A robot's arm hangs on an aluminium ring that slides up and down a 150 mm column, with people's hands close by. Both flat faces of the ring need a guard that stands proud and takes the knocks before the paint does.

Take the ring's axis as the datum. Its bore is 156 mm, and each face is flat from 156.6 to 176 mm in diameter. On the lower face this land is interrupted on the arm's side, from y = -22 to +22 mm, by the tongue of a cover. The land's outer corners there have a radius of 2.5 mm, and its edges along the cover a 0.3 mm chamfer. The cover must come off downwards with the guard in place.

Nothing may reach into the bore. The guard may stand up to 6 mm proud. It is wiped daily and carries no steady load. One shape should serve both faces: 200 a year.

This is a flat open ring that gets knocked and wiped. Polycarbonate is tough enough not to chip, and at 200 a year it is routed from 4 mm sheet, taped down, with no mould to pay for.

The band runs from 160 to 175 mm in diameter. That keeps it 1.7 mm back from the land's inner edge and 0.5 mm inside its outer edge, so small errors in placing it don't show as an overhang. The 7.5 mm width is all flat underneath, for glue; screws would need holes in a narrow band.

The gap is 48 mm wide, 2 mm clear of the land's end on each side, so the cover drops past it. The ends have 2.5 mm corners, like the land's. The exposed edges are rounded to 2 mm for the hands, and that round runs on smoothly over the end corners. The shape is symmetrical about the arm's line, so it also fits the other face when turned over.

The part in CadQuery (millimetres):

```python
"""Rim. The cream guard on each face of the ring, open on the arm's side, where the cover's tongue passes."""

import cadquery as cq

RING_R = 90
RIM_R, RIM_T, RIM_GAP, RIM_EDGE = (80, 87.5), 4, 48, 2

gap = cq.Workplane("XY").box(RING_R, RIM_GAP, RIM_T, centered=(False, True, False))

rim = (
    cq.Workplane("XY")
    .circle(RIM_R[1])
    .circle(RIM_R[0])
    .extrude(RIM_T)
    .cut(gap)
    .edges("|Z")
    .fillet(RIM_EDGE + 0.5)
    .faces(">Z")
    .edges()
    .fillet(RIM_EDGE)
)

result = rim
```
